Close the end of the connector box on a robot's outer arm. Datum: the middle of the box's end face, at the level of the plastic hood that runs out in front of it; y across, z up.

A 17 mm corrugated conduit leaves the box at y -26, z 11. Its 19 mm collar lies 2 mm deep in a recess, flush with the end face, and must not come out when somebody tugs the conduit with 100 N. The conduit's own nut, a hexagon 20 mm across flats, tightens from outside. The hood begins 0.5 mm in front of the end face and is screwed down only at its far end, so this end needs holding down at z 0. The box offers M3 threads at y ±45.5, z 5.5 and 16.5. Above, a lid 106 mm wide has its underside at z 22 and overhangs the end face by 3.5 mm. The piece is in plain view. 400 a year.

One flat plate can do all three jobs: close the end, trap the collar and hold the hood. It is 106 mm wide like the lid, and runs from z 0, where its lower edge rests on the hood, to 21.8, which leaves 0.2 mm under the lid.

The conduit's hole is 17.4 mm, so the plate laps the 19 mm collar by 0.8 mm all round. The nut outside clamps on the same plate, and a tug goes through it into four M3 screws. The nut can't be turned with the plate in place: its corners swing 11.55 mm from the conduit's axis, which lies only 11 mm above the hood, so they would foul the hood by 0.55 mm. I therefore have conduit, plate and nut put together on the bench, and the nut tightened there with one flat parallel to the plate's lower edge. That flat lies 10 mm below the axis and clears the hood by 1 mm. The plate then goes on the box with the conduit in it, and has to come off again if the nut ever needs tightening.

At 3 mm thick the plate stays 0.5 mm inside the lid's overhang. I cut it from 5052 sheet by laser; it has no bends and needs no tool of its own. Corners are rounded 1 mm, edges tumbled, and the plate is painted with the rest of the arm.

The part in CadQuery (millimetres):

```python
"""Gland plate. The end of the hump, which is the connector box with its lid. It holds the conduit's collar in, and the hood's end down.

Drawn flat: x is the brief's y, and y is the brief's z less 93.5. The box's end face is at z = 0, and the thickness runs outward from it.
The conduit's nut is tightened before the plate goes on the box, with one flat parallel to the lower edge, to clear the hood.
"""

import cadquery as cq

HUMP_Y = 53
HUMP_TOP = -67.5
HUMP_T = 4
HOOD_TOP = -93.5
CONDUIT_AT = (-26, -82.5)
CONDUIT_D = (17, 14)
GLAND_T = 3
GLAND_SCREWS = [(y, z) for y in (-45.5, 45.5) for z in (-77, -88)]

CLEARANCE = {2.5: 2.9, 3: 3.4, 4: 4.5, 5: 5.5, 6: 6.6, 8: 9}
BOX_TOP = HUMP_TOP - HUMP_T

plate = (
    cq.Workplane("XY", origin=(0, HOOD_TOP, 0))
    .box(2 * HUMP_Y, BOX_TOP - 0.2 - HOOD_TOP, GLAND_T, centered=(True, False, False))
    .edges("|Z")
    .fillet(1)
    .faces(">Z")
    .workplane(origin=(0, 0, 0))
    .pushPoints([CONDUIT_AT])
    .hole(CONDUIT_D[0] + 2 * 0.2)
    .faces(">Z")
    .workplane(origin=(0, 0, 0))
    .pushPoints(GLAND_SCREWS)
    .hole(CLEARANCE[3])
)

result = plate
```
